This is the fixed pivot in each of the two hinges of a hot plate's lid, which must stay at any angle by friction; it stands in a 6.1 mm hole through a 4 mm stainless bracket and must never turn there. Measured inward from the bracket's inner face, it carries a bronze bush with a 13 mm flange and 7 mm bore from 1 mm, the lid's arm from 2 to 5 mm, a second such bush with its flange ending at 6 mm, a 2 mm cheek with a 7.2 mm hole, kept from turning by a stop pin in the bracket, disc springs of 6.2 mm bore up to 10.6 mm, and an M6 lock nut 6 mm high that sets them to 370 N. A push on the open lid can put 560 N across the pin at the arm's middle, the hinge gets hotter than 100 °C, and 600 pins are needed a year.

Friction has to hold the lid, so the pin needs a rubbing face as well as a bearing. Its 13 mm collar, 1 mm thick, matches the bush's flange. With the cheek as second face, each hinge gives 370 N × 2 × 0.25 × 5.15 mm = 0.95 N m. Journal and collar face are turned in one chucking, so the flange rubs squarely.

The 6.95 mm journal ends 7.5 mm from the bracket, inside the cheek. The springs therefore press on the cheek and not on the journal's shoulder. The M6 thread covers the last 9.5 mm and ends 1.9 mm beyond the nut, so the locking threads engage fully.

A 6 mm tail runs through the bracket and is welded at the outer face, where a 0.6 mm chamfer leaves a groove. Welding is why it is 304: the sulphur in easier-turning 303 cracks welds. At the bracket's face, where the collar rests, it bends with 560 × 3.5 / 21.2 = 92 MPa, below yield.

The part in CadQuery (millimetres):

```python
"""Hinge pin. Its M6 nut and disc springs squeeze the arm between two bushes: 0.95 N m a side, which holds the lid at any angle."""

import cadquery as cq

SHAFT_PLAY = 0.05
BRACKET_T = 4
PIN_D = 6
PIN_L = 18.5
JOURNAL_D = 7
JOURNAL_L = 7.5
COLLAR_D = 13
COLLAR_T = 1
BREAK = 0.3


def collared_pin(length):
    """z = 0 is the inner face of the bracket."""
    collar = cq.Workplane("XY").circle(COLLAR_D / 2).extrude(COLLAR_T)
    return (
        cq.Workplane("XY", origin=(0, 0, -BRACKET_T))
        .circle(PIN_D / 2)
        .extrude(BRACKET_T + length)
        .edges("%CIRCLE")
        .chamfer(2 * BREAK)
        .union(collar)
    )


journal = cq.Workplane("XY").circle((JOURNAL_D - SHAFT_PLAY) / 2).extrude(JOURNAL_L)

result = collared_pin(PIN_L).union(journal)
```
